- Job: stays on a workbench and carries a robot arm, which can be taken off and put back in the same place.
- Datum: centre of the underside, x and y along the bench's sides.
- Bench: steel, M10 threads at x, y = ±88 mm. Their socket screws must not stand above the top face.
- Arm's foot: round, 206 mm across, centred on top. Its four M10 bolts stand on an 88 mm radius at 0, 90, 180 and 270°, and reach 15 mm below the foot.
- Two 6 x 12 mm dowels, on the same radius at 135 and 315°, stand about half their length out of the top face.
- Load: overturning moment 360 N m in any direction, 353 N m in twist, weight 45 kg.
- Room: 240 x 240 mm of bench.
- Indoors, with splashes. 1,000 a year.

Two bolt patterns must share one plate without meeting. The bench screws take the corners and the foot's bolts the middles of the sides, so a 212 mm square holds both and leaves 3 mm round the foot.

The worst bolt pull is about 360 / 0.176 = 2 kN, which M10 threads in 6061 aluminium carry easily. The threads are 20 mm deep, with the core drilled to 24.5. In a 30 mm plate that leaves 5.5 mm of floor, so the holes stay blind.

The bench screws sit in 18 mm counterbores, 11 deep. Their 10 mm heads end 1 mm under the surface, and 19 mm of metal stays beneath them. The two dowel holes are reamed to 6 mm, 7 deep, so the dowels stay in the plate when the arm is lifted off.

I mill it from bar, from both faces. Corners have a 10 mm radius. The top edge has a 1 mm chamfer, the lower one 0.5.

CAD program (build123d, mm):

```python
"""Bench plate."""

from build123d import *

BASE_TURN = 45  # the foot on its plate
LEAD = 0.5  # lead-in chamfer
BREAK = 0.3  # broken edge
PITCH = {2: 0.4, 2.5: 0.45, 3: 0.5, 4: 0.7, 5: 0.8, 6: 1, 10: 1.5}  # by thread size; the M10 screws are set with thread locker
CLEAR = {2: 2.4, 2.5: 2.9, 3: 3.4, 4: 4.5, 5: 5.5, 6: 6.6, 10: 11}
PLATE_SIDE, PLATE_THICK, PLATE_CORNER, PLATE_HOLES = 212, 30, 10, 176
PLATE_SINK_D = 18
PLATE_SINK = 11
PLATE_THREAD = 20
BOLT_R = 88
DOWEL_D = 6
DOWEL_DEEP = 7
DOWN = (Align.CENTER, Align.CENTER, Align.MAX)


def core_d(m):
    return round(m - PITCH[m], 2)


def drilled(d, deep):
    Cylinder(d / 2, deep, align=DOWN, mode=Mode.SUBTRACT)


def tapped(m, deep):
    """A blind thread, drilled three pitches deeper."""
    drilled(m, deep)
    drilled(core_d(m), deep + 3 * PITCH[m])


def reamed(d, deep):
    drilled(d, deep)
    drilled(d - 0.2, deep + 0.6)


def led_in(d, deep):
    drilled(d, deep)
    Cone(d / 2, d / 2 + BREAK, BREAK, align=DOWN, mode=Mode.SUBTRACT)


with BuildPart() as plate:
    with BuildSketch():
        RectangleRounded(PLATE_SIDE, PLATE_SIDE, PLATE_CORNER)
    extrude(amount=PLATE_THICK)
    chamfer(plate.edges().group_by(Axis.Z)[-1], 1)
    chamfer(plate.edges().group_by(Axis.Z)[0], LEAD)
    with Locations((0, 0, PLATE_THICK)):
        with GridLocations(PLATE_HOLES, PLATE_HOLES, 2, 2):
            drilled(CLEAR[10], PLATE_THICK)
            led_in(PLATE_SINK_D, PLATE_SINK)
        with PolarLocations(BOLT_R, 4, BASE_TURN + 45):
            tapped(10, PLATE_THREAD)
        with PolarLocations(BOLT_R, 2, BASE_TURN + 90):
            reamed(DOWEL_D, DOWEL_DEEP)

result = plate.part
```
